On a racing quadcopter the camera hangs between two upright plates, each screwed to the outside of a metal hoop. This is the left one. Positions are (y, height) from the craft's centre and the top of the arms, with y toward the nose.

- M3 screws at (24, 48.2) and (40.8, 16.4) go through the plate and hoop.
- Camera pivot: an M2 screw at (23, 26). A second M2 thread lies 9.5 mm from it, straight below when the camera looks level.
- Tilt from 15 to at least 58 degrees upward, with a stop at 15. The pilot sets it with a hex key, and it must hold in flight.
- In a crash the 14 g camera pulls about 3.5 N on each plate.
- A lock nut in the hoop's foot, centred at (31, 5.5), stands 0.7 mm out of the face.
- The hoop's nose is at y 45.6 and its top at 52.3. A propeller passes about 3 mm outside the hoop's nose corner.
- 500 a year.

The loads are tiny and the propeller is close, so the plate is thin: 1.5 mm phenolic laminate, routed. That leaves about half the gap to the blade.

The pivot hole is 2.2 mm. Round it runs a slot of the same width on a 9.5 mm radius, in which the second screw slides and locks. It spans 70 degrees from the 15-degree position, so its lower end is the stop and it never limits the upward tilt. Both screws squeeze the plate against the camera, and that friction holds the setting.

The outline follows the hoop's front, but 0.3 mm behind its nose and 1 mm under its top, so the metal takes the knocks. It ends 0.3 mm above the arm. Behind the camera it stops, as nothing there needs support. Two slots and a window lighten the upper part.

On the hoop side a pocket 5 by 4.6 mm and 0.9 mm deep clears the corner of the lock nut. Without it the plate would rock on the nut.

The model, in CadQuery:

```python
"""Left side plate. Lies flat: x is the craft's y, y is the height above the arms, and the face that touches the hoop is on top."""

import math

import cadquery as cq

M3_CLEAR = 3.2
M2_CLEAR = 2.2
HEEL_END = 36.5
HOOP_NOSE = 45.6
HOOP_TOP = 52.3
CHIN = (HOOP_NOSE, 14, 48)
WINDOW_R = 1.1
FOOT_Y = 31  # y of the lock nut in the hoop's foot
NUT_FLOOR = 3.5
FRONT_STANDOFFS = [(24, 48.2), (40.8, 16.4)]
SIDE_T, SIDE_INSET, SIDE_DROP, SIDE_LIFT = 1.5, 0.3, 1, 0.3
SIDE_NOSE, SIDE_TOP = HOOP_NOSE - SIDE_INSET, HOOP_TOP - SIDE_DROP
SIDE_OUTLINE = [(HEEL_END - SIDE_INSET, SIDE_LIFT, 1), (SIDE_NOSE, *CHIN[1:]), (SIDE_NOSE, SIDE_TOP, 19), (17.5, SIDE_TOP, 2),
                (19.5, 44.5, 3), (24.8, 39.6, 1.5), (16.5, 34.5, 4), (17.7, 19, 30), (22, 8, 20), (27.2, SIDE_LIFT, 2)]
SIDE_SLOTS = [((27.4, 44.6), (30.2, 46.6), 2.4), ((29.9, 41.3), (35.2, 44.3), 2.8)]
SIDE_WINDOW = [(27, 36.6, WINDOW_R), (43, 36.2, WINDOW_R), (39, 42.6, WINDOW_R)]
PIVOT, ARC_R, ARC_SPAN = (23, 26), 9.5, 70  # the camera turns on one screw, and a second locks it in the curved slot
NUT_ROOM, NUT_ROOM_UP, NUT_ROOM_DEPTH = (5, 4.6, WINDOW_R), 2, 0.9  # for the corner of the front lock nut
TILT_LOW = 15


def rounded(corners):
    """A face inside the corners (x, y, radius)."""
    points = [corner[:2] for corner in corners]
    face = cq.Sketch().polygon(points + points[:1])
    for x, y, radius in corners:
        if radius:
            face = face.reset().vertices(cq.selectors.NearestToPointSelector((x, y, 0))).fillet(radius)
    return face.reset()


def around_pivot(radius, angle):
    """The point at this radius and angle (degrees) from the pivot."""
    a = math.radians(angle)
    return PIVOT[0] + radius * math.cos(a), PIVOT[1] + radius * math.sin(a)


plate = cq.Workplane("XY").placeSketch(rounded(SIDE_OUTLINE)).extrude(SIDE_T)
plate = plate.cut(cq.Workplane("XY").placeSketch(rounded(SIDE_WINDOW)).extrude(SIDE_T))

for (ax, ay), (bx, by), width in SIDE_SLOTS:
    length = math.hypot(bx - ax, by - ay) + width
    angle = math.degrees(math.atan2(by - ay, bx - ax))
    slot = cq.Workplane("XY").center((ax + bx) / 2, (ay + by) / 2).slot2D(length, width, angle).extrude(SIDE_T)
    plate = plate.cut(slot)

start, end = TILT_LOW - 90, TILT_LOW - 90 + ARC_SPAN
middle = (start + end) / 2
inner, outer = ARC_R - M2_CLEAR / 2, ARC_R + M2_CLEAR / 2
curved_slot = (
    cq.Workplane("XY")
    .moveTo(*around_pivot(outer, start))
    .threePointArc(around_pivot(outer, middle), around_pivot(outer, end))
    .tangentArcPoint(around_pivot(inner, end), relative=False)
    .threePointArc(around_pivot(inner, middle), around_pivot(inner, start))
    .tangentArcPoint(around_pivot(outer, start), relative=False)
    .close()
    .extrude(SIDE_T)
)
standoff_holes = cq.Workplane("XY").pushPoints(FRONT_STANDOFFS).circle(M3_CLEAR / 2).extrude(SIDE_T)
pivot_hole = cq.Workplane("XY").moveTo(*PIVOT).circle(M2_CLEAR / 2).extrude(SIDE_T)
plate = plate.cut(curved_slot).cut(standoff_holes).cut(pivot_hole)

room_x, room_y, room_r = NUT_ROOM
nut_room = (
    cq.Workplane("XY")
    .box(room_x, room_y, NUT_ROOM_DEPTH, centered=(True, True, False))
    .edges("|Z")
    .fillet(room_r)
    .translate((FOOT_Y, NUT_FLOOR + NUT_ROOM_UP, SIDE_T - NUT_ROOM_DEPTH))
)

result = plate.cut(nut_room)
```
